The slope gauge in this compass is read where a swinging arm passes over a fixed scale of whole degrees, and readings to half a degree are wanted. From the arm's axis, a spindle drives it by a 3.8 mm square with 0.6 mm corners, 0.5 mm high, over a 10 mm friction washer; a fixed post, 2.9 mm across, stands 8.5 mm away on the zero line, at the centre of a bore of 32 mm radius; and the scale's lines end at 26 mm radius, 0.5 mm below the arm. On the side away from the post it supports a carrier for two bubble vials, centred 10.3 and 10.8 mm out, and it must swing just past 90 degrees each way and stop on the bore, where a finger can apply 400 N mm; 1,500 a year, kept dry.

The post stands inside the sweep, so the arm is an open frame round it, with at least 1.5 mm of clearance at both ends of the swing. Laser-cut C260 sheet, 0.6 mm thick, gives the frame and its engraved lines without dies; the 3.82 mm square is broached to a closer fit.

The reading end is 30.5 mm from the axis and pointed. Each half of the point is an arc that matches the bore at 92 degrees, so it lands on a face and not on a corner.

The inner edge there is at 25.7 mm radius and overlaps the scale's lines. Thirteen vernier lines step by 11/6 degrees, which against whole degrees gives steps of 10 minutes. The longest is the index. At 0.3 mm wide, they probably read to half a degree at best.

The side rails are 1.8 mm wide. At the stop one may carry 400/6.66 = 60 N, so buckling needs a test.

CAD program (CadQuery, mm):

```python
"""Arm. An open frame with the vernier toward -X. Its pointed end meets the wall at full swing each way."""

from math import cos, radians, sin, sqrt
import cadquery as cq

EDGE = 0.3
WELL_R = 32
VERNIER_R = 25.7
TICK_W = 0.3
VERNIER_SCALE = dict(radius=VERNIER_R, lengths=[1.8] * 6 + [3.2] + [1.8] * 5, first=169, step=11 / 6, count=13)  # steps of 10 minutes; the long line is the index
SPINDLE_X = 8.5
ARM_SWING = 92  # each way, to the stops
SQUARE, SQUARE_R, SQUARE_PLAY = 3.8, 0.6, 0.02  # the spindle's top drives the arm
ARM_T, ARM_RAIL, ARM_BAR, ARM_BACK, ARM_WIDE, ARM_NARROW, ARM_BOSS_R = 0.6, 1.8, 3.3, 12.5, 14, 10.5, 4.3


def ticks(top, radius, lengths, first, step, count):
    """The lines of a scale, to be taken from a sheet whose face is at top."""
    lines = cq.Workplane("XY")
    for k in range(count):
        length = lengths[k % len(lengths)]
        lines.add(
            cq.Workplane("XY", origin=(0, 0, top))
            .transformed(rotate=(0, 0, first + k * step))
            .center(radius + length / 2, 0)
            .rect(length, TICK_W)
            .extrude(-min(TICK_W, top / 4))
        )
    return lines


reach = WELL_R - 0.02
well_x, well_y = -SPINDLE_X * cos(radians(ARM_SWING)), -SPINDLE_X * sin(radians(ARM_SWING))
point, middle, corner = [well_x - sqrt(reach**2 - (y - well_y) ** 2) for y in (0, ARM_NARROW / 2, ARM_NARROW)]
outline = (
    cq.Workplane("XY")
    .moveTo(point, 0)
    .threePointArc((middle, ARM_NARROW / 2), (corner, ARM_NARROW))
    .lineTo(ARM_BAR, ARM_WIDE)
    .lineTo(ARM_BACK, ARM_WIDE)
    .lineTo(ARM_BACK, -ARM_WIDE)
    .lineTo(ARM_BAR, -ARM_WIDE)
    .lineTo(corner, -ARM_NARROW)
    .threePointArc((middle, -ARM_NARROW / 2), (point, 0))
    .close()
    .extrude(ARM_T)
    .edges("|Z")
    .edges(">X")
    .fillet(3)
)

end, near, far = -VERNIER_R - EDGE, ARM_NARROW - ARM_RAIL, ARM_WIDE - ARM_RAIL
boss = (
    cq.Workplane("XY")
    .moveTo(ARM_BACK, -ARM_BOSS_R)
    .lineTo(0, -ARM_BOSS_R)
    .threePointArc((-ARM_BOSS_R, 0), (0, ARM_BOSS_R))
    .lineTo(ARM_BACK, ARM_BOSS_R)
    .close()
    .extrude(ARM_T)
)
opening = (
    cq.Workplane("XY")
    .polyline([(end, -near), (ARM_BAR, -far), (ARM_BAR, far), (end, near)])
    .close()
    .extrude(ARM_T)
    .intersect(cq.Workplane("XY").circle(VERNIER_R).extrude(ARM_T))
    .cut(boss)
    .edges("|Z")
    .edges(">X")
    .fillet(1)
)
square = (
    cq.Workplane("XY")
    .rect(SQUARE + SQUARE_PLAY, SQUARE + SQUARE_PLAY)
    .extrude(ARM_T)
    .edges("|Z")
    .fillet(SQUARE_R)
)

arm = outline.cut(opening).cut(square).cut(ticks(ARM_T, **VERNIER_SCALE))

result = arm
```
